- Two jobs at one end of a wheeled tower's base: back up the handrail's foot, and carry the main circuit board.
- Datum: a point on the centre line of the cover's end wall; sizes run sideways and up the wall.
- The part lies flat against the inside of that wall. Outside is the handrail's foot plate, 308 mm long, with eight M6 screws at ±98 and ±138 sideways, ±10 up. They pass through steel sleeves in the wall.
- Behind the part are two steel rib flanges, flat from 85 to 112 mm to each side. They have M6 threads at ±98, at heights +10, -10 and -83. The lowest pair holds the part before the handrail is on. The wall ends 68 mm below the datum, so the heads of that pair's screws stand free under it.
- Worst load: 1,000 N at each handrail screw, upper and lower rows in opposite directions.
- Board: 150 x 80 mm, centred 30 mm below the datum, M3 holes on 140 x 70 mm, 8 mm clear behind the part.
- Two M5 earth studs are needed, within reach of the board.
- The cover's top closes in 25 mm above the datum. 250 a year.

The outer handrail screws lie 26 mm beyond the rib flanges, so something stiff must bring their pull back. A flat steel plate can do this and hold the board as well. It is laser cut from 4 mm S235 and zinc plated, so that the earth studs meet unpainted metal.

The upper and lower outer screws pull in opposite directions, 20 mm apart, so each pair twists the plate with 1,000 N x 20 mm = 20 N·m. Taken by only the 44 mm of height centred on the two rows, that is 20,000 / (0.314 x 44 x 4²), about 90 MPa of shear, against 0.577 x 235 = 136, without counting the rest of the plate or the foot plate clamped outside.

The outer screws get press nuts in the plate itself. At ±98 mm it has 7 mm clearance holes, because those threads are in the ribs. The plate is as long as the foot plate, so every sleeve bears on it. It ends 22 mm above the datum, under the cover. Four 4.2 mm holes take press-in standoffs for the board, and the studs sit at ±135 mm, beside it.

The model, in CadQuery:

```python
"""Board bracket."""

import cadquery as cq

POST_Y = 120
POST_PLATE_L = 308
INNER_SCREW_Y, OUTER_SCREW_Y, SCREW_ROWS = POST_Y - 22, POST_Y + 18, (-10, 10)  # four screws round each of the handrail's posts
FIXING_D = 8
BRACKET_T, BRACKET_FOOT, BRACKET_TOP, BRACKET_SCREW_UP = 4, -95, 22, -83
STUD_D = 5
BOARD_STUDS = [(-135, -40), (135, -40)]
MAIN_L = 150
MAIN_W = 80
MAIN_UP = -30
CLINCH = {4: (5.4, 7.9, 2), 6: (8.7, 11, 4)}  # press nuts: hole, body, height


def corners(x, y):
    return [(-x, -y), (x, -y), (x, y), (-x, y)]


BRACKET_SCREWS = [(s * INNER_SCREW_Y, BRACKET_SCREW_UP) for s in (-1, 1)]
BRACKET_NUTS = corners(OUTER_SCREW_Y, SCREW_ROWS[1])
MAIN_HOLES = corners(MAIN_L / 2 - 5, MAIN_W / 2 - 5)


def bracket_blank():
    """The plate across the two rib flanges; the handrail's foot plate bears on it through the sleeves in the cover's wall."""
    return (
        cq.Workplane("XY")
        .center(0, (BRACKET_TOP + BRACKET_FOOT) / 2)
        .rect(POST_PLATE_L, BRACKET_TOP - BRACKET_FOOT)
        .extrude(BRACKET_T)
        .edges("|Z")
        .fillet(8)
        .faces(">Z")
        .workplane(origin=(0, 0, 0))
        .pushPoints(BRACKET_SCREWS + corners(INNER_SCREW_Y, SCREW_ROWS[1]))
        .hole(FIXING_D - 1)
        .pushPoints(BRACKET_NUTS)
        .hole(CLINCH[6][0])
    )


bracket = (
    bracket_blank()
    .faces(">Z")
    .workplane(origin=(0, 0, 0))
    .pushPoints([(u, MAIN_UP + v) for u, v in MAIN_HOLES])  # press-in standoffs
    .hole(4.2)
    .pushPoints(BOARD_STUDS)
    .hole(STUD_D)
)

result = bracket
```
